A toy puppy steers by driving its two front wheels at different speeds. Its single rear wheel rolls freely but cannot swivel, so in every turn it is dragged sideways.

- This tyre has to roll quietly on hard floors and slide sideways with little resistance, without marking the floor.
- It fits a moulded hub 8 mm wide, which tapers from 23.24 mm across at one edge to 23.00 mm at the other.
- The finished wheel is 28 mm across.
- It carries about 2.5 N, and must stay on when a child pushes the dog sideways.
- 100,000 a year are needed.

Sliding sideways rules out rubber. I choose acetal: it is slippery, wears slowly and can be injection moulded to a close fit.

A hard ring cannot be stretched over the hub as a soft one could, so its bore follows the hub's taper, from 23.16 to 22.92 mm. That leaves 0.08 mm of interference on the diameter along the whole width. The ring slides on freely at first and tightens only at the end of the press.

The tread is highest in the middle, at 28 mm, and 0.06 mm lower in radius towards each side, which gives the mould its draft from a parting round the middle. Edges of 1.6 mm radius let it slip sideways over joints in the floor. Thirty-six shallow cross grooves, 0.4 mm deep, match the look of a treaded wheel.

The model, in CadQuery:

```python
"""Rear tyre. Hard and slippery, so that it skids sideways when the front wheels turn the dog."""

import cadquery as cq

WHEEL_R = 14
WHEEL_W = 8
HUB_D, HUB_LEAN, TREADS = 23, 0.015, 36

bore, w = HUB_D / 2 - 0.04, WHEEL_W / 2

tyre = (
    cq.Workplane("XZ")
    .polyline([
        (bore + WHEEL_W * HUB_LEAN, -w),
        (WHEEL_R - 0.06, -w),
        (WHEEL_R, 0),
        (WHEEL_R - 0.06, w),
        (bore, w),
    ])
    .close()
    .revolve(360, (0, 0, 0), (0, 1, 0))
    .edges(cq.selectors.RadiusNthSelector(-2))
    .fillet(1.6)
)

treads = (
    cq.Workplane("XY")
    .polarArray(WHEEL_R, 180 / TREADS, 360, TREADS)
    .rect(0.8, 0.9)
    .extrude(w, both=True)
)

result = tyre.cut(treads)
```
